The link between shoulder and elbow of a 1,300 mm robot arm.

- Datum: the shoulder's port face, z = 0, 87 mm from the shoulder's axis. The elbow's port face is at z = 459.3 mm.
- An end fitting stands on each port. Their shoulders leave the space from z = 27 to 434.3 mm.
- Beyond each shoulder a spigot reaches 30 mm into the link: 95.8 mm in diameter, made for a 0.1 mm adhesive film.
- The shoulders are 100 mm across, and the outside should run on flush.
- Two 5 mm pins, opposite each other and 12 mm from each shoulder, fix the angle between the ends.
- Load: 330 N m at the shoulder, in bending or twist.
- 10 kg at full reach may lower the wrist by 1 mm at most through this link.
- Wires run inside.
- 40 a year.

Stiffness decides here, so the metal belongs at the largest diameter. I take 6061-T6 tube, turned and bored: 100 mm outside, 95 mm inside, 407.3 mm long.

- **Bending:** the payload bends it by 98 N × 0.98 m = 96 N m on average. That gives 96,000 × 407 / (69,000 × 910,000) = 0.0006 rad, or about 0.6 mm at the wrist.
- **Ends:** both are bored to 96 mm, 31 mm deep. This true bore sets the 0.1 mm glue film and leaves 1 mm beyond the spigot. Chamfered mouths keep the adhesive from being scraped off.
- **Stress:** the 2 mm wall at the ends is weakest, across the pin holes: 330,000 / 13,800 mm³ = 24 MPa.
- **Glue:** in twist it carries 330 N m / 48 mm over 9,000 mm², which is 0.8 MPa.
- **Pin holes:** two at each end, all in one plane, so the two ports stay aligned. They are drilled undersize and reamed to 4.98 mm for a press fit only at assembly, through tube and end fitting together. Reamed apart, they wouldn't line up closely enough for the pins.

The part in CadQuery (millimetres):

```python
"""Upper arm tube long."""

import cadquery as cq

LEAD_IN = 0.5
SLIDE_RING_T = 1.5

SEAM_138 = 6 + 6.5  # flange_t + gap
SEAM_110 = 5 + 5.5

TUBE_WALL, FLARE, SPIGOT = 2.5, 16, 30
SOCKET_WALL = 2
TUBE_PIN = 5
TUBE_PIN_Z = 12

upper_arm = 612
upper_d = 100
upper_span = upper_arm - 86.7 - 66  # from port to port


def tube_start(seam):
    return seam - SLIDE_RING_T + FLARE


z0, z1 = tube_start(SEAM_138), upper_span - tube_start(SEAM_110)
r, socket, bore = upper_d / 2, upper_d / 2 - SOCKET_WALL, upper_d / 2 - TUBE_WALL
depth = SPIGOT + 1

# A closed (radius, z) outline, turned about z, with a lead-in at each socket
tube = (
    cq.Workplane("YZ")
    .polyline([
        (socket + LEAD_IN, z0),
        (r, z0),
        (r, z1),
        (socket + LEAD_IN, z1),
        (socket, z1 - LEAD_IN),
        (socket, z1 - depth),
        (bore, z1 - depth),
        (bore, z0 + depth),
        (socket, z0 + depth),
        (socket, z0 + LEAD_IN),
    ])
    .close()
    .revolve(360, (0, 0), (0, 1))
)

# Two pins go into each end of the tube, through opposite walls
pins = (
    cq.Workplane("YZ")
    .pushPoints([(0, z0 + TUBE_PIN_Z), (0, z1 - TUBE_PIN_Z)])
    .circle((TUBE_PIN - 0.02) / 2)
    .extrude(r + 1, both=True)
)

result = tube.cut(pins)
```
